This is the left main rail of an open four-seat electric cart, used among sprinklers and fertiliser; 15,000 are needed a year. Measured from the cart's middle, the front axle's line and the ground (x left, y back, z up), two vertical M10 bolts at x 125, y ±54 clamp the front suspension to it at z 225 and 295. From y 600 to 1,250 it carries the floor at z 295 beside a battery well 570 mm wide, whose bearer bolts on below at x 330, y 1,175. The rear spring's brackets join it from below at x 330: at y 1,255 (z 225) and y 2,000 (z 295).

More parts bolt to its outer face and its top. Outside are the bumper (M6 at x 150, y -136, z 246 and 274) and the rear seat's support (M8 at x 355, y 1,605 and 1,715, z 385). On top, at z 295, are a post of the scuttle, the beam that carries the steering column (M8 at x 165, y 311 and at x 214, y 367), and the floor (M6 at x 330, y 650, 820, 950 and 1,190). Further back on top, at x 330 and z 365, are the bag well's floor (M6 at y 1,960) and the rear step (M8 at y 2,048 and 2,090).

At full lock the front tyre reaches in to about x 160 near y 150. The rear axle's rubber buffer at y 1,664 tops out at z 337 and needs 18 mm of free rise. The worst moment is 700 N m standing, three times that in bumps.

The rail must run narrow past the front tyre, widen round the batteries and rise over the rear axle. One bent tube does all this without a joint. I choose 6061, which stands the wet, in 50 × 70 × 4 set upright: 700 N m on 16,300 mm³ makes 43 MPa, and 129 in a bump, against a yield of 240.

Two bends in plan and three in height share a radius of 210, three times the tube's height. The upright bends stretch the outer wall by 35/210 = 16.7 %, which T6 would not stand. So the tube is bent in T4, its brackets are welded on, and the whole is aged to T6 and then drilled.

Over the axle the underside rises to z 355, which gives the buffer its 18 mm. At the front bolts the upper wall is opened to 16 for sleeves that stand on the lower wall, so the M10 bolts can't crush the tube. The other holes take rivet nuts, as nobody can reach inside.

CAD program (FreeCAD, mm):

```python
"""Left rail."""

import math
import FreeCAD as App
import Part
from FreeCAD import Vector

X, Y, Z = Vector(1, 0, 0), Vector(0, 1, 0), Vector(0, 0, 1)
SIDES = (1, -1)  # left, right
RIVET_NUTS = {6: (9, 14), 8: (11, 16)}  # hole, length as set
RAIL_SLEEVE_D = 16
RAIL_W, RAIL_H, RAIL_WALL, RAIL_BEND = 50, 70, 4, 210
RAIL_Z, RAIL_NOSE_X, RAIL_X, RAIL_TAIL_Z = 260, 125, 330, 330
RAIL_TOP = RAIL_Z + RAIL_H / 2
RAIL_BOTTOM = RAIL_Z - RAIL_H / 2
RAIL_PATH = [(RAIL_NOSE_X, -152, RAIL_Z), (RAIL_NOSE_X, 265, RAIL_Z), (RAIL_X, 500, RAIL_Z), (RAIL_X, 1350, RAIL_Z), (RAIL_X, 1640, 410), (RAIL_X, 1856, RAIL_TAIL_Z), (RAIL_X, 2110, RAIL_TAIL_Z)]
UNDER = 4
FLOOR_Z = RAIL_TOP + UNDER
BAG_Z = RAIL_TAIL_Z + RAIL_H / 2 + UNDER
TOWER_HALF = RAIL_NOSE_X + RAIL_W / 2
ARM_SPREAD = 54
SCUTTLE_Y = 339
STAY_BOLT_OFF = 37
PACK_Y = 1175


def oblong(w, h, r):
    """A face w by h about the origin, with corners of radius r."""
    u, v = w / 2 - r, h / 2 - r
    corners = [(u, v, 0), (-u, v, 90), (-u, -v, 180), (u, -v, 270)]
    arcs = [Part.makeCircle(r, Vector(x, y, 0), Z, a, a + 90) for x, y, a in corners]
    edges = []
    for arc, after in zip(arcs, arcs[1:] + arcs[:1]):
        edges += [arc, Part.makeLine(arc.valueAt(arc.LastParameter), after.valueAt(after.FirstParameter))]
    return Part.Face(Part.Wire(edges))


def bend_along(path, radius, section):
    """Sweeps section, which stands at the start of path, through its corners, with bends of radius."""
    points = [Vector(*p) for p in path]
    ways = [(b - a).normalize() for a, b in zip(points, points[1:])]
    pieces = []
    at = points[0]
    for corner, a, b in zip(points[1:], ways, ways[1:]):
        angle = a.getAngle(b)
        run = radius * math.tan(angle / 2)
        start = corner - a * run
        pieces.append(section.extrude(start - at))
        section = section.translated(start - at)
        axis = a.cross(b).normalize()
        centre = start + axis.cross(a) * radius
        pieces.append(section.revolve(centre, axis, math.degrees(angle)))
        section = section.rotated(centre, axis, math.degrees(angle))
        at = corner + b * run
    pieces.append(section.extrude(points[-1] - at))
    return pieces[0].multiFuse(pieces[1:]).removeSplitter()


FLOOR_SCREWS = [(s * RAIL_X, y) for s in SIDES for y in (650, 820)]
LEDGE_SCREWS = [(s * RAIL_X, y, z) for s in SIDES for y, z in ((950, FLOOR_Z), (1190, FLOOR_Z), (1960, BAG_Z))]
BUMPER_BOLTS = [(-136, RAIL_Z + dz) for dz in (-14, 14)]


def square_tube(w, h, wall, r):
    return oblong(w, h, r).cut(oblong(w - 2 * wall, h - 2 * wall, max(r - wall, 1))).Faces[0]


STEP_BOLT_Y = (2048, 2090)
ARM_BOLTS_Y = (ARM_SPREAD, -ARM_SPREAD)
RAIL_FLARE = (Vector(*RAIL_PATH[2]) - Vector(*RAIL_PATH[1])).normalize()
STAY_X = RAIL_NOSE_X + (SCUTTLE_Y - RAIL_PATH[1][1]) * RAIL_FLARE.x / RAIL_FLARE.y


def stay_foot(s):
    """Where a post of the scuttle stands on its rail; x runs along the rail."""
    return App.Placement(Vector(s * STAY_X, SCUTTLE_Y, RAIL_TOP), App.Rotation(X, Vector(s * RAIL_FLARE.x, RAIL_FLARE.y, 0)))


def stay_bolts(s):
    return [stay_foot(s).multVec(Vector(v * STAY_BOLT_OFF, 0, 0)) for v in SIDES]


def rail_nuts(s):
    """The thread, the place and the outward way of each rivet nut in a rail."""
    on_top = [(6, x, y, RAIL_TOP) for x, y in FLOOR_SCREWS] + [(6, x, y, z - UNDER) for x, y, z in LEDGE_SCREWS] + [(8, s * RAIL_X, y, BAG_Z - UNDER) for y in STEP_BOLT_Y]
    outside = [(6, TOWER_HALF, y, z) for y, z in BUMPER_BOLTS] + [(8, RAIL_X + RAIL_W / 2, y, z) for y, z in SUPPORT_BOLTS]
    nuts = [(d, Vector(x, y, z), Z) for d, x, y, z in on_top if x * s > 0]
    nuts += [(d, Vector(s * x, y, z), X * s) for d, x, y, z in outside]
    nuts.append((8, Vector(s * RAIL_X, PACK_Y, RAIL_BOTTOM), Z * -1))
    return nuts + [(8, at, Z) for at in stay_bolts(s)]


SUPPORT_BOLTS = [(y, 385) for y in (1605, 1715)]
s = 1

section = square_tube(RAIL_W, RAIL_H, RAIL_WALL, 5)
section = section.rotated(Vector(0, 0, 0), X, -90).translated(Vector(s * RAIL_NOSE_X, RAIL_PATH[0][1], RAIL_Z))
rail = bend_along([(s * x, y, z) for x, y, z in RAIL_PATH], RAIL_BEND, section)

holes = []
for d, way in ((RAIL_SLEEVE_D, Z), (11, Z * -1)):
    holes += [Part.makeCylinder(d / 2, RAIL_H, Vector(s * RAIL_NOSE_X, y, RAIL_Z), way) for y in ARM_BOLTS_Y]
for d, at, way in rail_nuts(s):
    holes.append(Part.makeCylinder(RIVET_NUTS[d][0] / 2, 10, at + way, way * -1))
for hole in holes:
    rail = rail.cut(hole)

result = rail
Part.show(result)
```
